The back wall of a control cabinet is 1.5 mm steel sheet with a door opening of 392 x 280 mm, corner radii 12. The sheet is limp round so large a hole, and the door's foam strip needs something to press on. Design a raised edge that does both jobs.

Measured from the wall's outer face and the edge of the opening:
- The foam strip sits in the door. It is 10 mm wide and 5 mm thick, and its middle runs 3 mm outside the opening's edge.
- With the door shut, the relaxed strip's face would stand 4.5 mm off the wall. It seals when squeezed by about 30%.
- The door closes over the edge like a lid, 413 x 301 mm inside.

The opening must keep its full size. Workshop air with metal dust; 50 a year.

Thirty per cent of 5 mm is 1.5 mm, so the edge has to stand 4.5 + 1.5 = 6 mm off the wall. Square bar of 6 x 6 mm gives that height. Laid flush with the opening, its middle runs 3 mm outside the edge, right under the strip's middle, with 2 mm of foam to spare on each side.

The frame is bent from one length of S235 bar, about 1.34 m. A ring cut from 6 mm plate would throw away the whole middle. The inner corner radius of 12 mm follows the opening and is twice the bar's thickness.

Outside it measures 404 x 292 mm, which leaves 4.5 mm to the door all round. The ends meet in the middle of the bottom side with a gap of 1 mm, which is welded shut. S235 also welds readily to the wall.

CAD program (build123d, mm):

```python
"""Door rim."""

from build123d import *

seam = 0.5
opening_l, opening_h, opening_r, rim_bar = 392, 280, 12, 6
ON = (Align.CENTER, Align.CENTER, Align.MIN)


def rim_band(width):
    """A band along the middle of the door's rim."""
    with BuildSketch() as band:
        for grow, mode in ((rim_bar + width, Mode.ADD), (rim_bar - width, Mode.SUBTRACT)):
            RectangleRounded(opening_l + grow, opening_h + grow, opening_r + grow / 2, mode=mode)
    return band.sketch


with BuildPart() as p:
    extrude(rim_band(rim_bar), rim_bar)
    with Locations((0, -(opening_h + rim_bar) / 2)):
        Box(2 * seam, rim_bar, rim_bar, align=ON, mode=Mode.SUBTRACT)

result = p.part
```
